- Guides the foot of a sliding mast tube, and keeps the tube from being pulled right out.
- The sliding tube is 27 mm outside. The sleeve is fixed round its foot.
- It runs in a drawn tube of 29 mm bore, which may vary by 0.2 mm.
- That tube ends under a ledge bored 27 mm, part of a clamp that reaches 18 mm higher. At the normal setting the foot is 70 mm below the ledge.
- The mast must rise 30 mm from there and then stop, with at least 50 mm still inside tube and clamp.
- Someone may pull hard by hand, say 300 N.
- 50 pieces a year, used outdoors.

The length sets the stop. The foot starts 70 mm below the ledge and may rise 30, so the sleeve is 40 mm long and its top edge then meets the ledge. That leaves 40 mm in the tube and 18 in the clamp, 58 mm in all.

Outside it is 28.6 mm. The 0.4 mm of play keeps it free even where the drawn bore is 0.2 small. Inside it is 27.06 mm, which leaves a thin film for adhesive. Over 27 mm × π × 40 mm, a 300 N pull loads the bond by less than 0.1 MPa.

The wall is only 0.77 mm, so I turn and bore it from 6061 in two chuckings and hold it gently. Edges are broken by 0.2 mm, so that they don't scrape the tube. Aluminium on an aluminium tube is good enough for a slide that is set by hand and then clamped.

The part in CadQuery (millimetres):

```python
"""Mast sleeve."""

import cadquery as cq

LOWER_MAST = (32, 312, 500, 1.5)
UPPER_MAST = (27, 430, 670, 2)

bore = UPPER_MAST[0] + 0.06
d = LOWER_MAST[0] - 2 * LOWER_MAST[3] - 0.4
edge = 0.2

guide = (
    cq.Workplane("XY")
    .circle(d / 2)
    .extrude(40)
    .edges("%CIRCLE")
    .chamfer(edge)
    .faces(">Z")
    .workplane()
    .hole(bore)
)

result = guide
```
